- A sensor tower is a channel of 2 mm steel sheet, 603 mm high, closed at the rear by a removable 2 mm panel. This part gives the panel's screws something to hold in, along one rear edge.
- Datum: the tower's foot, and its centre plane.
- Five M4 × 8 screws, 62 mm from the centre plane, at heights 80, 204, 328, 452 and 576 mm.
- The side wall's inner face is 70 mm from the centre plane.
- A coiled cable works inside, up to 25 mm from the centre plane.
- The panel is opened for service many times over the robot's life, outdoors.
- 200 a year, for left and right edges alike.

An M4 thread in a flange of the 2 mm wall would have fewer than three turns and would strip after a few services. A 6 mm strip of S235 gives more than eight, and the screws, which reach 6 mm past the panel, use all of it. Mild steel also welds straight to the tower's sheet.

The strip is 16 mm wide because the screws sit 8 mm from the wall. That puts the holes on its centre line with its edge against the wall, so the same piece fits left and right. It also stays far from the cable.

It is 583 mm long and stops 10 mm short of the tower at each end. Laser cutting places all five holes in one go, and they are then tapped through.

The model, in build123d:

```python
"""Tower strip. y is the height above the ground, with the tower's foot at 470; x = 0 is the strip's centre line, 62 from the tower's centre plane; z = 0 is the face under the panel."""

from build123d import *

TOWER_FOOT = 470
TOWER_TOP = 1073
TOWER_HALF = 70
PANEL_SCREWS_Z, PANEL_SCREW_X = [550 + k * 124 for k in range(5)], 62
STRIP_W, STRIP_T = 2 * (TOWER_HALF - PANEL_SCREW_X), 6

with BuildPart() as strip:
    with BuildSketch(), Locations((0, (TOWER_FOOT + TOWER_TOP) / 2)):
        Rectangle(STRIP_W, TOWER_TOP - TOWER_FOOT - 20)
    extrude(amount=-STRIP_T)
    with Locations([(0, z) for z in PANEL_SCREWS_Z]):
        Hole(4 / 2)

result = strip.part
```
